On each lift of our feeder, two small blocks guide a hose beside a pneumatic cylinder. Each block grips the barrel with a half jaw, and we need the other half. That is four a machine, 480 a year.

Datum: the barrel's axis. The barrel is 13.3 mm outside with a wall of only 0.65 mm, and it must not be dented or scratched. The block's jaw is 8 mm high along the barrel and stops 0.2 mm short of the axis plane. It has M2.5 threads 7 mm deep, 9.6 mm either side of the axis. At one side the block continues past your part: its face is 13 mm from the axis, with a 1.3 mm fillet in the inner corner.

Keep within 12 mm of the axis on the open side. If the hose jams, the lift pulls the pair along the barrel with 25 N.

A thin barrel asks for a soft jaw, so the cap is milled from acetal. It is 8 mm high like the block, 25.6 mm wide and 9.3 mm thick, bored to the barrel's own 13.3 mm so that it bears all round its arc.

Its flat face also stops 0.2 mm short of the axis plane. The 0.4 mm gap between the halves lets the screws squeeze the barrel before the faces meet. At a friction of 0.2 on two jaws, 25 N needs 63 N of clamping, little for two M2.5 screws. M2.5 × 16 screws reach 6.3 mm into the block.

The 2.9 mm screw holes leave 1.5 mm to the bore and 1.75 mm to the ends. One corner has a 0.6 mm chamfer, which clears the block's fillet; without it, the square corner would ride on the fillet.

CAD program (OpenSCAD, mm):

```openscad
// Clamp cap.

$fn = 96;

BARREL_D = 13.3;
HOSE_BLOCK_W = 19;
HOSE_BLOCK_T = 8;
JAW_BORE = BARREL_D;
JAW_L = 12.8;
JAW_GAP = 0.2;
JAW_SCREW = 9.6;
SCREW_CLEAR = 2.9;  // M2.5
CORNER_CHAMFER = 0.6;
eps = 0.01;

module outline() {
    difference() {
        polygon([
            [JAW_GAP + CORNER_CHAMFER, -JAW_L],
            [HOSE_BLOCK_W / 2, -JAW_L],
            [HOSE_BLOCK_W / 2, JAW_L],
            [JAW_GAP, JAW_L],
            [JAW_GAP, -JAW_L + CORNER_CHAMFER]
        ]);
        circle(d = JAW_BORE);
    }
}

module cap() {
    difference() {
        linear_extrude(height = HOSE_BLOCK_T)
            outline();
        for (s = [-1, 1])
            translate([JAW_GAP - eps, s * JAW_SCREW, HOSE_BLOCK_T / 2])
                rotate([0, 90, 0])
                    cylinder(d = SCREW_CLEAR, h = HOSE_BLOCK_W / 2 - JAW_GAP + 2 * eps);
    }
}

cap();
```
